A quadcopter's gyro board needs an open-topped case that shields it and holds it still. The board is 52 x 38 x 1.6 mm, with 2.7 mm holes at (±22, ±15) from its centre, and needs 5 mm clear beneath it. Its gain trimmer faces down at (0, -13) and is set with a small screwdriver from below. A lid clamps the board from above: its screws, 2.2 x 9.5 mm tapping, reach 6.3 mm below the board, and its rim comes down to 1.7 mm above the board's top. Underneath, two foam pads, 16 x 34 mm, are stuck on at x ±12.5. The load is only the board's own weight in 30 g landings. One case is wanted.

For a single box with posts, printing in PA12 powder needs no tool and no supports, and the nylon takes tapping screws well.

The floor and walls are 1.6 mm. With 0.5 mm round the board, the outside comes to 56.2 x 42.2 mm. Four 7 mm posts carry the board 7 mm above the case's underside, which leaves 5.4 mm clear over the floor. Their 1.7 mm pilot holes run right through, so powder can be blown out and the screw can't bottom.

The walls rise 1.2 mm above the board's top. That leaves a 0.5 mm gap under the lid's rim, so the lid clamps the board and not the walls. A 4 mm hole under the trimmer lets the screwdriver in, and it lies clear of both foam pads.

The part in FreeCAD (millimetres):

```python
"""Stabiliser case."""

import FreeCAD as App
import Part
from FreeCAD import Vector

SIDES = (-1, 1)
BOARD_T = 1.6
GYRO_L = 52
GYRO_W = 38
GYRO_SCREWS = (44, 30)
CASE_WALL = 1.6
CASE_GAP = 0.5
CASE_R = 4
CASE_POST = 7
POST_D = 7
POST_PILOT = 1.7
CASE_L, CASE_W, CASE_H = GYRO_L + 2 * (CASE_GAP + CASE_WALL), GYRO_W + 2 * (CASE_GAP + CASE_WALL), CASE_POST + BOARD_T
LIP_H = 1.2
TRIMMER_AT, TRIMMER_HOLE = (0, -13), 4  # the gain is set from below, through the case's floor


def mirrored(x, y):
    return [(a * x, b * y) for a in SIDES for b in SIDES]


def rounded_box(length, width, height, radius, z=0):
    """Box centred on the z axis, standing on z, with rounded upright edges."""
    box = Part.makeBox(length, width, height, Vector(-length / 2, -width / 2, z))
    uprights = [e for e in box.Edges if e.BoundBox.ZLength > height / 2]
    return box.makeFillet(radius, uprights)


GYRO_SPOTS = mirrored(GYRO_SCREWS[0] / 2, GYRO_SCREWS[1] / 2)

case = rounded_box(CASE_L, CASE_W, CASE_H + LIP_H, CASE_R)
case = case.cut(rounded_box(CASE_L - 2 * CASE_WALL, CASE_W - 2 * CASE_WALL, CASE_H, CASE_R - CASE_WALL, CASE_WALL))

posts = [Part.makeCylinder(POST_D / 2, CASE_POST, Vector(x, y, 0)) for x, y in GYRO_SPOTS]
case = case.multiFuse(posts).removeSplitter()

holes = [Part.makeCylinder(POST_PILOT / 2, CASE_H + 2, Vector(x, y, -1)) for x, y in GYRO_SPOTS]
holes.append(Part.makeCylinder(TRIMMER_HOLE / 2, CASE_H + 2, Vector(*TRIMMER_AT, -1)))
case = case.cut(holes)

result = case
Part.show(result)
```
